Pupils open this cover to reach the controller board of a small robot arm, with the arm still screwed to its desk. From the middle of the box's underside, y toward the rear, the tray below is 90 × 83 mm with its rim at z 16.4 and a lap 87.8 × 80.8 mm, 1.6 high. The tray's screw posts are behind the rear wall at x 38.5 and the left wall at y −35, both at z 24. Other parts of the tray rise through the rim: a switch panel 16 mm wide to z 28 on the left at y −16, and a tab 21 mm wide to z 26 at the middle of the front. Plugs enter the rear at x −15, z 14 and x 14, z 14.5. Eighteen moving wires come down over the front at x 19, and run inside up to about z 30; the electronics give off some heat. Make 100 a year.

The wires set the height. With its top at z 33 and 2.2 mm thick, the lid leaves room to z 30.8.

They enter through a notch 16.4 mm wide, cut through the front wall and 6 mm into the top. It is open at the bottom, so the lid lifts away without unplugging anything. The top's edge at the notch's inner end is bevelled by 0.8 mm, above and below, to protect the insulation. The notch's two sides are square as drawn, and moving wires can touch them too: break those edges with a file before the wires go in.

Screws go through the rear and left walls, where a screwdriver reaches with the arm in place. A rebate fits over the tray's lap with 0.2 mm of play a side, and cut-outs clear the switch panel, the tab and the plugs.

Eight hexagonal vents, 8 mm across flats, let warm air out of the top. The lid is PLA, printed on its top with the open side up, so it needs no support under the roof.

The part in CadQuery (millimetres):

```python
"""Box lid."""

import cadquery as cq

PLAY = 0.15  # the switch panel has twice this on each side and above
EDGE = 0.4  # chamfer round the vents
M3_CLEAR = 3.3
BASE_H = 29.6
TOP_T = 3.6
SHELL_H = BASE_H - TOP_T
BOX_W, BOX_L, BOX_H, SEAM_Z = 90, 83, 33, 16.4
BOX_WALL = 2
LID_T = 2.2
LAP_T = 0.9
LAP_H = 1.6
VENT_RING, VENT_R, VENTS = 16.5, 4.6, 8
NOTCH_X, NOTCH_W, NOTCH_DEEP, NOTCH_R, NOTCH_EDGE = 19, 16.4, 6, 2, 0.8
LID_PLAY = 0.2
LID_POST_W = 8.6
LID_SCREW_Z = 24
LID_POST = (BOX_W / 2 - BOX_WALL - LID_PLAY - LID_POST_W / 2, BOX_L / 2 - BOX_WALL - LID_PLAY - LID_POST_W / 2)
TIE_TAB_W = 21
USB_X, USB_PORT, JACK_X, JACK_PORT = -15, (12, 9, 14), 14, (10.4, 10.4, 14.5)  # width, height, middle
SWITCH_Y = -16
SWITCH_PANEL = (16, 28)  # width and height of the tray's wall round the switch


def rear_ports():
    """Openings across the seam for a mini USB plug and a 5.5 x 2.1 barrel plug"""
    ports = cq.Workplane("XY")
    for x, (w, h, z) in ((USB_X, USB_PORT), (JACK_X, JACK_PORT)):
        ports = ports.union(cq.Workplane("XY", origin=(x, BOX_L / 2, z)).box(w, 2 * BOX_WALL, h))
    return ports


def lid_screws():
    """Through the lid's rear and left walls, so that it lifts off with the robot on its table"""
    rear = cq.Workplane("XZ", origin=(LID_POST[0], BOX_L / 2, LID_SCREW_Z)).circle(M3_CLEAR / 2).extrude(BOX_WALL)
    left = cq.Workplane("YZ", origin=(-BOX_W / 2, -LID_POST[1], LID_SCREW_Z)).circle(M3_CLEAR / 2).extrude(BOX_WALL)
    return rear.union(left)


def notch(deep):
    """Outline of the leads' notch, centred on the lid's front edge"""
    return cq.Sketch().rect(NOTCH_W, 2 * deep).vertices().fillet(NOTCH_R).reset()


inside = (BOX_W - 2 * BOX_WALL, BOX_L - 2 * BOX_WALL)
seam = cq.Workplane("XY", origin=(0, 0, SEAM_Z))
lid = (
    seam.box(BOX_W, BOX_L, BOX_H - SEAM_Z, centered=(True, True, False))
    .edges()
    .chamfer(0.3)
    .cut(seam.rect(*inside).extrude(BOX_H - SEAM_Z - LID_T))
    .cut(lid_screws())
)

# rebate for the tray's lap
lid = lid.cut(
    seam.rect(inside[0] + 2 * (LAP_T + LID_PLAY), inside[1] + 2 * (LAP_T + LID_PLAY)).extrude(LAP_H + LID_PLAY)
)

vents = (
    cq.Workplane("XY", origin=(0, 0, BOX_H))
    .polarArray(VENT_RING, 0, 360, VENTS)
    .polygon(6, 2 * VENT_R)
    .extrude(-LID_T)
)
vent_reach = VENT_RING + 2 * VENT_R
lid = (
    lid.cut(vents)
    .edges(cq.selectors.BoxSelector((-vent_reach, -vent_reach, BOX_H - 0.1), (vent_reach, vent_reach, BOX_H + 0.1)))
    .chamfer(EDGE)
)

# the leads come in here, over broken edges
lid = lid.cut(
    cq.Workplane("XY", origin=(NOTCH_X, -BOX_L / 2, SEAM_Z)).placeSketch(notch(NOTCH_DEEP)).extrude(BOX_H)
)
for z, outward in ((BOX_H - NOTCH_EDGE, 1), (BOX_H - LID_T + NOTCH_EDGE, -1)):
    lid = lid.cut(
        cq.Workplane("XY", origin=(NOTCH_X, -BOX_L / 2, z))
        .placeSketch(
            notch(NOTCH_DEEP),
            notch(NOTCH_DEEP + NOTCH_EDGE).moved(cq.Location(cq.Vector(0, 0, outward * NOTCH_EDGE))),
        )
        .loft(ruled=True)
    )

# clears the switch's panel
lid = lid.cut(
    cq.Workplane("XY", origin=(-BOX_W / 2, SWITCH_Y, SWITCH_PANEL[1] + 2 * PLAY))
    .rect(3 * BOX_WALL, SWITCH_PANEL[0] + 4 * PLAY)
    .extrude(-SWITCH_PANEL[1])
)

# clears the tray's tab
lid = lid.cut(
    cq.Workplane("XY", origin=(0, -BOX_L / 2, SHELL_H + 0.3))
    .rect(TIE_TAB_W + 1, 3 * BOX_WALL)
    .extrude(-SHELL_H)
)

result = lid.cut(rear_ports())
```
